The rear shell of a robot ends in a level joint, and a separately formed cap closes the top. Both are 3 mm ABS and are joined for good. The joint needs a backing from inside that lines them up and stiffens the edge. Heights are from the joint; distances rearward are from the seam between front and rear shells.

- The joint runs round the back, which is flat with its inner face at 193 mm, and forward along both flanks, about 190 mm from the middle.
- Pieces behind the front seam reach back to 13 mm.
- In the middle of the back a pocket for buttons bulges inward. It is 137 mm wide inside and reaches up to -4 mm.
- A steel frame stands 32 mm inside the back's inner face.
- A hand may push with 50 N.
- 200 a year; the maker's printer takes 400 mm.

One piece round all three sides lines the cap up best, and at some 380 mm wide it still fits the printer. I sinter it in PA12 and bond it to both shells.

It laps 13 mm above and below the joint and starts 18 mm behind the seam, 5 mm clear of the pieces there. Below the joint it is a thin lap, just under 3 mm. Above, where nothing is in the way, it thickens to about 11 mm and becomes the stiffening rib.

The button pocket would foul the lower lap, so a notch takes it away there up to the joint: 140 mm wide at the strip's lower edge, and rounded in to 100 mm at the joint. The rib bridges the notch alone. A 50 N push in its middle gives 50 × 140 / 4 = 1,750 N mm on 248 mm³, or about 7 MPa. The rib ends 11 mm inside the shell, well short of the frame.

The part in build123d (millimetres):

```python
"""Nape strip. Laps the joint of the rear shell and its cap from inside, and stiffens it with a rib; its notch sits over the buttons' pocket.

The origin is on the floor amid the robot, with y to the rear: the joint lies at z = 858, and the seam of the shells at y = 50."""

import math
from functools import cache
from build123d import *

FRONT, REAR = -1, 1
CUT, KEEP = Mode.SUBTRACT, Mode.INTERSECT
WALL = 3
BOND = 0.15
DRAFT = 0.035
SHELL_Z, TOP_Z, TOP_SLOPE = 222, 908, 10
LAP = 13
LAP_T = 3
LAP_RIB = 10
SEAM_Y, BACK_Y, BACK_EDGE, NAPE_Z = 50, 246, 20, 858  # seam of the shells, flat back and joint of the rear cap
FOOT_ROW = (SHELL_Z, 248, 302, 215, 2.7, 4.5, 0)
SHOULDER_ROW = (835, 195, 265, 215, 2.7, 6, 60)
CAP_ROW = (TOP_Z, 138, 196, 56, 3.6, 2.1, 0)
SHOULDER_WEIGHT, NAPE_FULLNESS = 0.52, 3
FALL_FROM, FALL_OVER = -60, 325
GLASS_Y = -48
BUTTON_Z = 830
BUTTON_POCKET = (132, 44, 16)
SKIRT_Z, SKIRT_TOP, BASE_HALF, BASE_DEPTH = 35, 195, 253, 258
BASE_FULLNESS, TUCK_LOW, TUCK_HIGH = {FRONT: 2.55, REAR: 4}, 5, 3.5


def front_plane(y):
    """The plane at y, drawn in x and z; it looks to the front."""
    return Plane.XZ.offset(-y)


def pads(size, spots=((0, 0),), plane=Plane.XY):
    """Rounded rectangles (length, width, radius) or slots (length, width)."""
    with BuildSketch(plane) as sketch:
        with Locations(*spots):
            RectangleRounded(*size) if len(size) == 3 else SlotOverall(*size)
    return sketch.sketch


def mix(a, b, t):
    return [p + (q - p) * t for p, q in zip(a, b)]


def plan(u, half, depth, fullness):
    """Half a rounded square that leans in from the seam by the draft; u runs from 0 at +x to pi at -x."""
    c, s = math.cos(u), math.sin(u)
    r = (abs(c) ** fullness + abs(s) ** fullness) ** (-1 / fullness)
    return (half - DRAFT * depth * r * s) * r * c, depth * r * s


def torso(u, v, side):
    """The torso's skin: v runs up the taper from 0 to 1, and over the shoulder to the sloping cap at 2."""
    rise = SHOULDER_ROW[0] - SHELL_Z
    if v <= 1:
        row, lean = [SHELL_Z + rise * v, *mix(FOOT_ROW, SHOULDER_ROW, v * v)[1:]], v * v * (3 - 2 * v)
    else:
        corner = [TOP_Z, *mix(FOOT_ROW, SHOULDER_ROW, 1 + 2 * (TOP_Z - SHOULDER_ROW[0]) / rise)[1:5], NAPE_FULLNESS, 0]
        weights = ((2 - v) ** 2, 2 * SHOULDER_WEIGHT * (v - 1) * (2 - v), (v - 1) ** 2)
        row, lean = [sum(w * p for w, p in zip(weights, sizes)) / sum(weights) for sizes in zip(SHOULDER_ROW, corner, CAP_ROW)], 1
    x, depth = plan(u, row[1], row[2 + (side == REAR)], row[4 + (side == REAR)])
    y = SEAM_Y + side * depth
    return Vector(x, y, row[0] + lean * y * math.tan(math.radians(TOP_SLOPE)) - row[6] * (max(y - FALL_FROM, 0) / FALL_OVER) ** 2)


def base(u, v, side):
    """The base's skin, tucked in at both edges."""
    tuck = TUCK_LOW * (1 - v) ** 4 + TUCK_HIGH * v**6
    x, depth = plan(u, BASE_HALF - tuck, BASE_DEPTH - tuck, BASE_FULLNESS[side])
    return Vector(x, side * depth, SKIRT_Z + (SKIRT_TOP - SKIRT_Z) * v)


def under(skin, side, inset, u, v):
    """The point that lies inset under a skin, and the outward normal there."""
    h = 1e-4
    normal = (skin(u + h, v, side) - skin(u - h, v, side)).cross(skin(u, v + h, side) - skin(u, v - h, side)).normalized() * side
    return skin(u, v, side) - normal * inset, normal


def top_plane(inset=0.0):
    """The plane of the robot's sloping top, moved in by inset."""
    return Plane(Pos(0, GLASS_Y, TOP_Z + GLASS_Y * math.tan(math.radians(TOP_SLOPE))) * Rot(TOP_SLOPE, 0, 0)).offset(-inset)


@cache
def body(skin, side, inset):
    """All within inset under one half of a skin; it runs on past the seam and the trimmed edges."""
    past, seam = 15 + inset / 2, SEAM_Y if skin is torso else 0
    levels = [-0.2, -0.05, 0.1, 0.25, 0.4, 0.55, 0.68, 0.79, 0.87, 0.93, 0.97, 1, 1.14, 1.27, 1.39, 1.51, 1.63, 1.75, 1.87, 2] if skin is torso else [k / 10 for k in range(-1, 12)]
    levels[0] -= inset / 500
    levels[-1] += inset / 500 * (skin is base)
    sections = []
    for v in levels:
        points = [under(skin, side, inset, math.pi * k / 40, v)[0] for k in range(41)]
        points = [Vector(points[0].X + DRAFT * past, seam - side * past, points[0].Z), *points]
        points[0] += Vector(0, 0, (points[1].Z - points[2].Z) * past / abs(points[1].Y - points[2].Y))
        points.append(Vector(-points[0].X, points[0].Y, points[0].Z))
        if v == 2:
            cap = top_plane(inset)
            points = [Vector(p.X, p.Y, cap.origin.Z + (p.Y - cap.origin.Y) * math.tan(math.radians(TOP_SLOPE))) for p in points]
        elif v in (levels[0], levels[-1]):
            points = [Vector(p.X, p.Y, points[1].Z) for p in points]
        sections.append(Wire([Edge.make_spline(points, parameters=list(range(len(points)))), Edge.make_line(points[-1], points[0])]))
    return Solid.make_loft(sections)


@cache
def flat_back(inset):
    """The back of the torso, flat for the display."""
    with BuildPart() as part:
        add(body(torso, REAR, inset))
        split(bisect_by=front_plane(BACK_Y - inset))
        fillet(part.faces().filter_by(Axis.Y).sort_by(Axis.Y)[-1].edges().filter_by(GeomType.BSPLINE).sort_by(Axis.Z)[-1], BACK_EDGE - inset)
    return part.part


def room(y0, y1, z0, z1):
    """A slab right across the robot."""
    return Solid.make_box(700, abs(y1 - y0), z1 - z0, Plane((-350, min(y0, y1), z0)))


length, width, radius = BUTTON_POCKET
with BuildPart() as part:
    add(room(SEAM_Y + LAP + 5, 300, NAPE_Z - LAP, NAPE_Z + LAP))
    add(Pos(0, -BOND) * flat_back(WALL + BOND), mode=KEEP)
    add(flat_back(WALL + LAP_RIB + 1), mode=CUT)
    add(flat_back(WALL + LAP_T) & room(0, 300, BUTTON_Z, NAPE_Z), mode=CUT)
    extrude(pads((length + 12, width + 12, radius + 6), [(0, BUTTON_Z)], front_plane(BACK_Y)), 30, mode=CUT)

result = part.part
```
